On top of the column in a vibratory bowl we need a ring that does two things: hold a removable cap ring, and take the eye bolts by which the bowl is lifted for relining.

- Column below: 405 mm outside, 383 mm bore.
- Cap ring above: six M8 screws on a radius of 180 mm, every 60° starting at 40° from the front. They reach 16 mm into your part.
- Eye bolts: three M12 on the same radius, at 70°, 190° and 310°.
- An eccentric weight, 330 mm across, is lowered through the middle.
- A urethane lining is cast round the column and on up over this part's edge. Its moulding core, 468 mm across inside at the top, is drawn off upward.

The lifted bowl weighs about 620 kg. In use it shakes at 1,238 cycles a minute. The yearly number is 40.

The flange is a flat ring of 19.05 mm plate, laser-cut from S235 so that it welds to the column.

Its outside is 405 mm, flush with the column. The core can therefore lift off over it, and the lining continues past the edge at about 31 mm thick; a wider flange would thin it there. The 334 mm bore lets the weight down with 2 mm a side.

All nine threads sit on a radius of 180 mm. Even the M12 holes end at 186 mm, inside the column's bore of 191.5 mm, so the taps run right through without meeting the wall. They are cut after welding, so heat cannot distort them.

The thickness gives the 16 mm of M8 screw its full thread, and the M12 eye bolts 1.6 diameters. Each eye bolt lifts 620 × 9.81 / 3 = 2.0 kN, which shears its thread with 2,000 / (π × 10.2 × 19) = 3.3 MPa.

The model, in CadQuery:

```python
"""Column flange. No wider than the column, so that the lining's core lifts off over it"""

import math
import cadquery as cq

PLATE_3_4 = 19.05
COLUMN_R = 202.5
RING_BORE = 334
LID_SCREW_AZ = [10 + 120 * k for k in range(3)]
COLUMN_FLANGE_T = PLATE_3_4
RING_SCREW_R = 180
RING_SCREW_AZ = [az + side * 30 for az in LID_SCREW_AZ for side in (-1, 1)]
LIFTING_AZ = [az + 60 for az in LID_SCREW_AZ]  # for eye bolts in the column's flange


def polar(az, r):
    return (r * math.sin(math.radians(az)), -r * math.cos(math.radians(az)))


flange = cq.Workplane("XY").circle(COLUMN_R).circle(RING_BORE / 2).extrude(COLUMN_FLANGE_T)
for d, bearings in ((8, RING_SCREW_AZ), (12, LIFTING_AZ)):
    holes = (
        cq.Workplane("XY")
        .pushPoints([polar(az, RING_SCREW_R) for az in bearings])
        .circle(d / 2)
        .extrude(COLUMN_FLANGE_T)
    )
    flange = flange.cut(holes)

result = flange
```
